Five shaft ends in a helicopter's drive train must each pass torque to a flexible disc. One design serves all five.

- Datum: the outer face of the shaft's bearing, z outward.
- Shaft: 29.96 mm, ending at z = 38, with an 8 x 7 x 32 key centred at z = 19.5 and sunk 4 mm.
- Disc: its face lies at z = 40. Three M8 x 30 bolts on an 80 mm circle pass through its 16 mm thickness into this part.
- Three more bolt heads stand between them at 60°, 15 mm over corners and 5.3 mm high, on the same side.
- A 44 mm washer on the end face holds the part on the shaft. At the gearboxes the washer and its bolt's head are bedded in flange sealant, since the keyway lets oil past the inside of the lip seal.
- At the gearboxes, a 48 mm lip seal runs from z = 2.75 to 9.75.
- Torque: 193 N m, with peaks of 200; up to 5,800 rpm.
- Oil, dust and salt air. 150 a year.

The key decides the material. At 193 N m it presses with about 11.7 kN on 3 x 24 mm of keyway flank, or 162 MPa. Heat-treated 42CrMo4 bears that with margin. At about 30 HRC it is too soft a track for the lip seal, which rubs at 7.3 m/s (2,900 rpm at the gearboxes) in dust and needs 55 HRC, but induction hardening brings this steel there.

The blank is turned with a 30 mm bore and a 48 mm hub, induction-hardened to 55 HRC and then ground where the seal runs. Over the broached keyway 5.7 mm of hub remains. The length is 40 mm, so the washer clamps the flange beyond the shaft's end at 38 mm.

A full disc would block the other three bolt heads. The 12 mm flange is therefore milled to three lobes of 11 mm radius round a 54 mm core. Each lobe has an M8 hole through its full thickness, and each bolt carries 193 / (3 x 0.04) = 1.6 kN.

CAD program (CadQuery, mm):

```python
"""Drive flange."""

import math
import cadquery as cq

KEYS = {"flange": (8, 7, 32, 4)}  # DIN 6885: width, height, length, depth in the shaft
FLANGE_BORE, FLANGE_HUB, FLANGE_LONG, FLANGE_T, FLANGE_PCD, LOBE, LOBE_CORE = 30, 48, 40, 12, 80, 11, 27
DISC_D = 104


def keyway_top(key, bore):
    return bore / 2 + KEYS[key][1] - KEYS[key][3] + 0.3


def keyway(key, bore):
    return cq.Workplane("XY").box(keyway_top(key, bore), KEYS[key][0] + 0.02, 400, centered=(False, True, True))


def spider():
    """Three lobes round a core, for the bolts of a flexible disc."""
    body = cq.Workplane("XY").circle(LOBE_CORE).extrude(FLANGE_LONG)
    lobe = (
        cq.Workplane("XY")
        .center(FLANGE_PCD / 4, 0)
        .slot2D(FLANGE_PCD / 2 + 2 * LOBE, 2 * LOBE)
        .extrude(FLANGE_LONG)
    )
    for angle in (0, 120, 240):
        body = body.union(lobe.rotate((0, 0, 0), (0, 0, 1), angle))
    return (
        body.edges("|Z")
        .filter(lambda e: abs(math.hypot(e.Center().x, e.Center().y) - LOBE_CORE) < 0.01)
        .fillet(7)
    )


def flange_blank():
    bore, hub, disc = FLANGE_BORE / 2, FLANGE_HUB / 2, DISC_D / 2
    return (
        cq.Workplane("XZ")
        .polyline([
            (bore, 0.8),
            (bore + 0.8, 0),
            (hub - 1, 0),
            (hub, 1),
            (hub, FLANGE_LONG - FLANGE_T),
            (disc, FLANGE_LONG - FLANGE_T),
            (disc, FLANGE_LONG),
            (bore + 0.5, FLANGE_LONG),
            (bore, FLANGE_LONG - 0.5),
        ])
        .close()
        .revolve(360, (0, 0), (0, 1))
    )


result = (
    flange_blank()
    .intersect(spider())
    .faces(">Z")
    .workplane(origin=(0, 0, FLANGE_LONG))
    .polarArray(FLANGE_PCD / 2, 0, 360, 3)
    .hole(8, FLANGE_T)
    .cut(keyway("flange", FLANGE_BORE))
)
```
